Opening springs throw a circuit breaker's main shaft open. This part takes one spring's push and passes it to a crank on the shaft.

The crank has two steel cheeks, each 10 mm thick, with their middles 60 mm apart. Their tails hang down to 160 mm below the shaft's axis, and their straight rear edges lie 10 mm behind it. The spring lies level, 130 mm below the axis and midway between the cheeks. It ends in a steel cup with a Ø52 flange and a central M8 thread; the cup must be held centred and stay exchangeable.

On closing, the shaft turns 14.4° and pushes the cup about 32 mm to the rear. The spring then presses with an estimated 1.2 kN, still to be tested. Indoor air, no heat. Two are fitted to each breaker, 800 a year.

A flat plate across the rear edges of both cheeks is enough: 82 × 60 × 8 mm, laser cut from S355, welded on, and zinc plated with the lever.

The cheeks measure 70 mm over their outer faces. At 82 mm the plate stands 6 mm proud on each side, which gives the outer fillet welds a ledge. The 60 mm height carries the whole Ø52 flange with 4 mm to spare above and below.

Taken as a beam on the cheeks' middles, the plate bends with 1200 × 60 / 4 = 18,000 N mm. Through the hole its section is 51 × 8² / 6 = 544 mm³, so the stress is 33 MPa.

The Ø9 hole in the centre takes an M8 screw from the front, between the cheeks. It holds the cup on the spring's axis and lets it be changed. The corners are rounded to R4.

CAD program (build123d, mm):

```python
"""Paddle. The origin lies on the spring's axis, in the rear face that the cup bears on; X points to the front and Z up."""

from build123d import *

cheek_t = 10
cheek_y = 30
X, Y, Z = Vector(1, 0, 0), Vector(0, 1, 0), Vector(0, 0, 1)


def across(axis, at):
    return {"X": Plane.YZ.offset(at), "Y": Plane.XZ.offset(-at), "Z": Plane.XY.offset(at)}[axis]


def pad(sketch, axis, start, end, mode=Mode.ADD, draft=0):
    way = {"X": X, "Y": Y, "Z": Z}[axis] * (1 if end > start else -1)
    faces = [face if face.normal_at().dot(way) > 0 else -face for face in (across(axis, start) * sketch).faces()]
    extrude(faces, amount=abs(end - start), dir=way, taper=draft, mode=mode)


def discs(d, *spots):
    with BuildSketch(mode=Mode.PRIVATE) as sketch:
        with Locations(*(spots or [(0, 0)])):
            Circle(d / 2)
    return sketch.sketch


def boxes(size, r, *spots):
    with BuildSketch(mode=Mode.PRIVATE) as sketch:
        with Locations(*(spots or [(0, 0)])):
            RectangleRounded(*size, r) if r else Rectangle(*size)
    return sketch.sketch


with BuildPart() as part:
    pad(boxes((2 * cheek_y + cheek_t + 12, 60), 4) - discs(9), "X", 0, 8)

result = part.part
```
